Design the hollow output shaft of a robot gearbox; with two to a robot, 120 are needed a year. Heights are from the middle of the roller ring that drives it. That ring has a Ø94.93 bore from −28 to 12, to be shrunk on, and nine M6 threads at a radius of 58.5 in its upper face. Tapered bearings of 95 mm bore and 23 width start at 28 above and below the middle, and lip seals for Ø95 run from 58 to 70 on both sides. On top sits an output disc with six lugs, 17.92 wide, from 98 to 109, each with an M8 screw at a radius of 41. At −100 an arm is centred on Ø95 and held by twelve M6 screws at the same radius, 15° to either side of each lug. Torque is 905 N m rated and 1,700 at peak. Cables need 60 mm of clear bore.

Bearings, seals, driving ring and both links all sit on one diameter, so the shaft is turned from heat-treated 42CrMo4 tube and ground to Ø95.02 where ring and bearings are pressed on. Beyond the seals it drops to Ø94.92, so the parts slide on easily. The bore is 68 mm.

A collar of Ø129, 7 mm thick, stops the ring at 12 and takes its nine M6 screws. Above it a shoulder of Ø106 stops the upper bearing at 28.

Three slots, 18 wide and 11 deep, are milled across the top and make six seats for the lugs. Their mouths flare. The M8 screws hold the rated torque by friction: 6 × 25 kN × 0.15 × 0.041 m = 920 N m. Above that the slots' flanks take over. At 1,700 N m they press with about 80 MPa, which an aluminium lug of high strength bears.

The lower end is flat, with twelve M6 threads 18 deep.

CAD program (CadQuery, mm):

```python
"""Middle hub."""

import math
import cadquery as cq

LEAD_IN = 0.5
FIT, PRESS = 0.08, 0.02  # clearance of pilots, interference in bearings
PITCH = {3: 0.5, 4: 0.7, 5: 0.8, 6: 1, 8: 1.25, 10: 1.5, 12: 1.75, 16: 2}
CLEARANCE = {3: 3.4, 4: 4.5, 5: 5.5, 6: 6.6, 8: 9, 10: 11, 12: 13.5, 16: 17.5}
UP, DOWN = 1, -1

LUGS = 6
LUG_SINK = 4
flange = (98, 113)  # inner face, outer face
lug = (18, 8, 25)  # width, screw, screw length
turret = (70, 24)  # pitch radius of the rollers, face
turret_screws = (6, 58.5, 7, 9)  # screw, radius, thickness of the collar that they pass, count
bore, shoulder, far = 68, 106, 100  # bore, shoulder, far end
bearing = (32919, 95, 130, 23, 28)  # ISO 355 number, bore, outside, width, inner face
seal = (120, 12, 58)  # outside, width, inner face
FAR_SCREWS = 6  # twelve in the far end of the hub

hub_r = bearing[1] / 2
lug_r = round((bore + bearing[1]) / 4)
near = flange[1] - LUG_SINK


def tapped(part, z, out, count, start, m, depth):
    """depth is the full thread's."""
    pitch = PITCH[m]
    mouths = part.copyWorkplane(cq.Workplane("XY", origin=(0, 0, z))).polarArray(lug_r, start, 360, count)
    part = mouths.circle(round(m - pitch + 0.01, 1) / 2).cutBlind(-out * (depth + 3 * pitch))
    mouths = part.copyWorkplane(cq.Workplane("XY", origin=(0, 0, z))).polarArray(lug_r, start, 360, count)
    return mouths.circle(m / 2).cutBlind(-out * depth)


# The turret is shrunk on against a collar, and screwed to it.
c, start, face = LEAD_IN, bearing[4], turret[1] / 2
pilot, r, step = hub_r - FIT / 2, hub_r + PRESS / 2, seal[2] + seal[1] + 1
m, circle, thick, count = turret_screws
collar = [(circle + m, face), (circle + m, face + thick), (shoulder / 2, face + thick)]
profile = [
    (bore / 2 + 1, -far), (pilot - c, -far), (pilot, c - far), (pilot, -step), (r, -step + 1), (r, face), *collar, (shoulder / 2, start), (r, start),
    (r, step - 1), (pilot, step), (pilot, near - c), (pilot - c, near), (bore / 2 + 1, near), (bore / 2, near - 1), (bore / 2, 1 - far)]
hub = cq.Workplane("XZ").polyline(profile).close().revolve(360, (0, 0, 0), (0, 1, 0))

# Three slots across the hub's end, with flared mouths.
half = lug[0] / 2
edge = math.sqrt(hub_r**2 - half**2)
flare = [(edge - 5, half), (edge + 5, half + 10), (hub_r + 12, half + 10)]
upper = [(-x, y) for x, y in reversed(flare)] + flare
slot = (
    cq.Workplane("XY", origin=(0, 0, flange[0]))
    .polyline(upper + [(x, -y) for x, y in reversed(upper)])
    .close()
    .extrude(near - flange[0])
)
for k in range(LUGS // 2):
    hub = hub.cut(slot.rotate((0, 0, 0), (0, 0, 1), 360 / LUGS * k))

hub = tapped(hub, flange[0], UP, LUGS, 0, lug[1], lug[2] - (near - flange[0]) + 3)
hub = tapped(hub, -far, DOWN, 12, 15, FAR_SCREWS, 18)
hub = (
    hub.copyWorkplane(cq.Workplane("XY", origin=(0, 0, face + thick)))
    .polarArray(circle, 90 / count, 360, count)
    .circle(CLEARANCE[m] / 2)
    .cutBlind(-thick)
)

result = hub
```
